This is the left side, seen from the front, of a platform ladder on a wheeled base: stile, handrail and front leg. Positions are given as distance behind the front crossbeam's centreline, then height above the floor. It stands on a 76 mm long shoe at 1,050 / 200. Rungs meet its inner face at 1,290 / 308, 1,224 / 565, 1,157 / 822 and 1,091 / 1,079, each with an M8 screw and a 4 mm pin 6.5 mm forward of and above it. The deck is screwed on with M8 at 1,024 / 1,336 and 38 / 1,336. Near its front it also lies on the lift's mast, at 147 / 1,324, which bears the load there. A basket hangs from M6 threads in the top, at 298 and 650, 2,178 high. Someone cranks a lift at the front, so the space ahead of the shoe stays open near the floor. A 150 kg coach may load one rung end with 1,500 N. 100 a year.

One closed loop does the work of stile, rail and leg. I bend it from 25 x 25 x 3 mm S355 tube with a single radius of 90 mm, so one die makes every corner. The stile leans 14.5 degrees, through the rung positions. The front leg drops to a knee at 1,095 mm, and a diagonal brings it back to the foot, which leaves the front of the base open.

On the sloping stile, 1,500 N has a cross component of 376 N. Over the 1.16 m from foot to deck that is 109 N m, about 70 MPa. Behind the shoe, a load on the lowest rung bends the foot harder: at most 1,500 x 0.2 = 300 N m, about 190 MPa, which S355 bears.

The six screw holes go through the side walls at mid-depth, where this bending is least. Only the lowest sits 1.7 mm behind it, as the foot's bend runs up to 325 mm; it still clears the rear wall. They are 9 mm inside and 14.2 mm in the outer wall, so that welded spacers can keep the screws from crushing the tube. The loop's ends meet in a butt weld over the shoe, which backs it. Two countersunk holes in the top take rivet nuts, as 3 mm is thin for M6 threads.

The part in build123d (millimetres):

```python
"""Left side frame."""

import math
from build123d import *

PITCH = {2.5: 0.45, 3: 0.5, 4: 0.7, 5: 0.8, 6: 1, 8: 1.25, 10: 1.5, 12: 1.75, 16: 2}  # ISO metric coarse
CLEAR = {2.5: 2.9, 3: 3.4, 4: 4.5, 5: 5.5, 6: 6.6, 8: 9, 12: 13}  # clearance holes
BEAM = (80, 40, 4, 6)
RAIL = (25, 25, 3, 4.5)
RIVET_NUT = (9, 11, 12)  # M6, in walls too thin to tap: body, countersunk head, length when set
CASTOR_H = 155
WHEELBASE = 1050
BASE_TOP = CASTOR_H + BEAM[1]
CRUSH_SLEEVE = (14, 2.5)  # spacers that keep the screws from crushing the tube: diameter, wall
FRAME_R = 90
SHOE = (90, 76, 5)
FRAME_LOW, FRAME_TOP = BASE_TOP + SHOE[2] + RAIL[1] / 2, 2165
LADDER_FOOT_Y, LADDER_LEAN, FRONT_LEAN, DIAGONAL_RISE = 1315, 14.5, 10, 46.5
KNEE_Y, KNEE_Z = -5, 1095
BUTT_GAP = 1  # root gap of a loop's closing weld
RUNG_FIRST = 308
RUNG_PITCH = 257
RUNG_COUNT = 4
RUNG_Z = [RUNG_FIRST + k * RUNG_PITCH for k in range(RUNG_COUNT)]
SPRING_PIN_D = 4
RUNG_PIN_OFF = 6.5
DECK_Z = RUNG_FIRST + RUNG_COUNT * RUNG_PITCH


def tan(angle):
    return math.tan(math.radians(angle))


def stile_y(z):
    return LADDER_FOOT_Y - (z - FRAME_LOW) * tan(LADDER_LEAN)


def leg_y(z):
    return KNEE_Y + (z - KNEE_Z) * tan(FRONT_LEAN)


FRAME_PATH = [(0, y, z) for y, z in [
    (WHEELBASE + BUTT_GAP / 2, FRAME_LOW), (LADDER_FOOT_Y, FRAME_LOW), (stile_y(FRAME_TOP), FRAME_TOP), (leg_y(FRAME_TOP), FRAME_TOP),
    (KNEE_Y, KNEE_Z), (KNEE_Y + (KNEE_Z - FRAME_LOW) / tan(DIAGONAL_RISE), FRAME_LOW), (WHEELBASE - BUTT_GAP / 2, FRAME_LOW)]]
DECK_FRONT, DECK_REAR = leg_y(DECK_Z), stile_y(DECK_Z)
HOOP_Y = 474
TAB_Y = (-176, 176)
LOW = (Align.CENTER, Align.CENTER, Align.MIN)
DOWN = (0, 0, -1)
RIGHT = (1, 0, 0)
AFT = (0, 1, 0)


def hole(at, along, d, depth, tap=False, blind=False, sink=0, ream=False, pitch=None):
    """A drilled hole; tapped ones have the thread's diameter, and a blind one is drilled three pitches deeper."""
    return dict(at=at, along=along, d=d, depth=depth, tap=tap, blind=blind, sink=sink, ream=ream, pitch=pitch or PITCH.get(d))


def tap_drill(d, pitch):
    return round(d - pitch + 0.001, 1)


def drill(holes):
    for h in holes:
        with Locations(Plane(h["at"], z_dir=h["along"])):
            Cylinder(h["d"] / 2, h["depth"], align=LOW, mode=Mode.SUBTRACT)
            if h["sink"]:
                Cone(h["sink"] / 2, h["d"] / 2, (h["sink"] - h["d"]) / 2, align=LOW, mode=Mode.SUBTRACT)
            if h["blind"]:
                core, depth = (tap_drill(h["d"], h["pitch"]), h["depth"] + 3 * h["pitch"]) if h["tap"] else (h["d"], h["depth"] + 1)
                Cylinder(core / 2, depth, align=LOW, mode=Mode.SUBTRACT)
                with Locations((0, 0, depth)):
                    Cone(core / 2, 0, 0.3 * core, align=LOW, mode=Mode.SUBTRACT)


def rivet_hole(at, along, wall, nut=RIVET_NUT):
    return hole(at, along, nut[0], wall + 1, sink=nut[1])


def spacer_holes(at, along):
    """A screw's way across a square tube; its spacer passes the near wall."""
    return [hole(at, along, CLEAR[8], RAIL[0]), hole(at, along, CRUSH_SLEEVE[0] + 0.2, RAIL[2] + 1)]


def tube_section(w, h, wall, r, plane=Plane.XY):
    with BuildSketch(plane) as section:
        RectangleRounded(w, h, r)
        RectangleRounded(w - 2 * wall, h - 2 * wall, r - wall, mode=Mode.SUBTRACT)
    return section.sketch


FRAME_BOLTS = [(stile_y(z), z) for z in RUNG_Z] + [(DECK_FRONT, DECK_Z), (DECK_REAR, DECK_Z)]


def frame_holes(side):
    across = [h for at in FRAME_BOLTS for h in spacer_holes((side * RAIL[0] / 2, *at), (-side, 0, 0))]
    pins = [hole((-side * RAIL[0] / 2, stile_y(z) - RUNG_PIN_OFF, z + RUNG_PIN_OFF), (side, 0, 0), SPRING_PIN_D + 0.2, RAIL[2] + 1) for z in RUNG_Z]
    return across + pins + [rivet_hole((0, HOOP_Y + y, FRAME_TOP + RAIL[1] / 2), DOWN, RAIL[2]) for y in TAB_Y]


with BuildPart() as part:
    with BuildLine() as path:
        FilletPolyline(*FRAME_PATH, radius=FRAME_R)
    sweep(tube_section(*RAIL, Plane(FRAME_PATH[0], x_dir=RIGHT, z_dir=AFT)), path.wire())
    drill(frame_holes(-1))

result = part.part
```
